This part carries torque from a strain-wave reducer to a robot's wrist housing, through the crossed-roller bearing that supports the wrist.

All distances run forward from the reducer's output face. That face has a 26 mm recess, 4 mm deep, and eight M10 threads, 15 mm deep, on a 55 mm circle. The bearing's inner ring, 80 mm bore and 122 mm outside, lies from 63 to 85 mm and has ten M5 threads on a 97 mm circle. The wrist's rear face is at 93 mm, with an 80 mm bore, ten matching clearance holes and a 6 mm dowel hole at 48.5 mm radius.

The reducer floats 0.5 mm until it is tightened, and must not fight the bearing. Torque is 170 N m rated and 430 at the peak. Enclosed and greased; one a year.

Two bearings on one line will fight unless one gives way, so the shaft centres the floating reducer: a 25.98 mm pilot, 3 mm long, enters its recess. The rear shoulder is faced to the measured stack, so that neither bearing is pulled along the axis.

It is turned and bored from C45. The 80 mm body passes through the bearing, and a 112 mm flange, 8 mm thick, lies between inner ring and wrist, where the wrist's ten M5 screws clamp it. A 4 mm pilot in front centres the wrist, and a 6 mm hole takes the dowel.

A 72 mm well reaches down to a 14 mm web, where eight M10 screws hold the reducer; their heads span 71 mm. The remaining 4 mm wall sees 430,000 × 40 / 1.38 million = 12 MPa at the peak.

CAD program (build123d, mm):

```python
"""Roll shaft. Its pilot centres the reducer, which floats until it is screwed tight, and its rear shoulder is faced to the measured stack:
so the roll bearing and the reducer's own don't work against each other.
The reducer's output face is z = 33, and z runs forward."""

import math
from build123d import *

CLEAR = {4: 4.5, 5: 5.5, 6: 6.6, 8: 9, 10: 11, 12: 13.5, 16: 17.5, 20: 24}
LEAD_IN = 0.5  # chamfer on bores, spigots and shaft ends
SLIP = 0.04
RING_FIT = 0.02
PLATFORM_SHOULDER = -5
SMALL_DOWEL = (6, 16)
REDUCER_FLANGE = (138, 17)
OUTPUT_D = 80
OUTPUT_AT = 55
OUTPUT_PCD = 55
OUTPUT_RECESS = (26, 4)
ROLL_BEARING, ROLL_BEARING_AT, ROLL_PCDS = (80, 165, 22, 122), 96, (97, 148)  # RU124, crossed rollers
ROLL_FLANGE_D, ROLL_FLANGE_T, SCREW_WELL, PILOT_L = 112, 8, 72, 4
KNUCKLE_WEB = 14
REDUCER_AT = PLATFORM_SHOULDER - REDUCER_FLANGE[1]
UP = Location()
CUT = Mode.SUBTRACT


def at_z(z, way=UP):
    return Pos(0, 0, z) * way


def on(frame, places):
    return [frame * place for place in places]


def bolt_circle(pcd, count, face=UP, start=0):
    return [face * Rot(0, 0, start + k * 360 / count) * Pos(pcd / 2, 0, 0) for k in range(count)]


def profile(outside, inside=(), edge=LEAD_IN):
    """Half section of a turned piece. A step is (diameter, from, to), or (diameter, diameter, from, to) for a cone; the edges that lead are chamfered."""

    def side(steps, sign):
        steps = [(s[0] / 2, s[-3] / 2, *s[-2:]) for s in steps]
        points = []
        for k, (r0, r1, z0, z1) in enumerate(steps):
            for r, z, way, others in ((r0, z0, 1, steps[:k][::-1]), (r1, z1, -1, steps[k + 1:])):
                leads = r0 == r1 and all(sign * (r - q) > RING_FIT for o in others for q in o[:2])
                step = abs(r - others[0][0]) if others else math.inf
                c = min(step if step < edge + RING_FIT else edge, (z1 - z0) / 3) if leads else 0
                points += [(r - sign * c, z), (r, z + way * c)][::way]
        return points

    start, end = outside[0][-2], outside[-1][-1]
    bore = side(inside, -1) if inside else []
    if not bore or bore[0][1] > start:
        bore = [(0, start), (0, bore[0][1] if bore else end)] + bore
    elif bore[-1][1] < end:
        bore += [(0, bore[-1][1]), (0, end)]
    points = side(outside, 1) + bore[::-1]
    with BuildSketch(Plane.XZ) as section:
        Polygon(*[p for p, q in zip(points, points[1:] + points[:1]) if math.dist(p, q) > 1e-6], align=None)
    return section.sketch


def bore(places, *steps, point=False, chamfer_by=0):
    """A stepped hole under each place. A step is (diameter, depth); point ends it in a 118 degree drill's cone."""
    rim = [(0, 0), (steps[0][0] / 2 + chamfer_by, 0)]
    for (d, depth), top in zip(steps, (chamfer_by, *(s[1] for s in steps))):
        rim += [(d / 2, top), (d / 2, depth)][(top == 0):]
    rim.append((0, steps[-1][1] + point * steps[-1][0] / 2 / math.tan(math.radians(59))))
    cutter = Solid.revolve(Face(Wire.make_polygon([(r, 0, -z) for r, z in rim])), 360, Axis.Z)
    with Locations(*places):
        add(cutter, mode=CUT)


ROLL_INNER_HOLES, ROLL_OUTER_HOLES = (bolt_circle(pcd, 10, start=18) for pcd in ROLL_PCDS)
ROLL_DOWEL = Pos(ROLL_PCDS[0] / 2, 0, 0)
OUTPUT_HOLES = bolt_circle(OUTPUT_PCD, 8, start=22.5)

start, flange = REDUCER_AT + OUTPUT_AT, ROLL_BEARING_AT + ROLL_BEARING[2]
face = flange + ROLL_FLANGE_T
with BuildPart() as shaft:
    revolve(profile([(OUTPUT_RECESS[0] - RING_FIT, start - 3, start), (ROLL_BEARING[0], start, flange), (ROLL_FLANGE_D, flange, face), (OUTPUT_D - SLIP, face, face + PILOT_L)]), Axis.Z)
    bore([at_z(face + PILOT_L)], (SCREW_WELL, face + PILOT_L - start - KNUCKLE_WEB), (16, face), chamfer_by=LEAD_IN)
    bore(on(at_z(start + KNUCKLE_WEB), OUTPUT_HOLES), (CLEAR[10], KNUCKLE_WEB))
    bore(on(at_z(face), ROLL_INNER_HOLES), (CLEAR[5], ROLL_FLANGE_T))
    bore([at_z(face) * ROLL_DOWEL], (SMALL_DOWEL[0], ROLL_FLANGE_T))

result = shaft.part
```
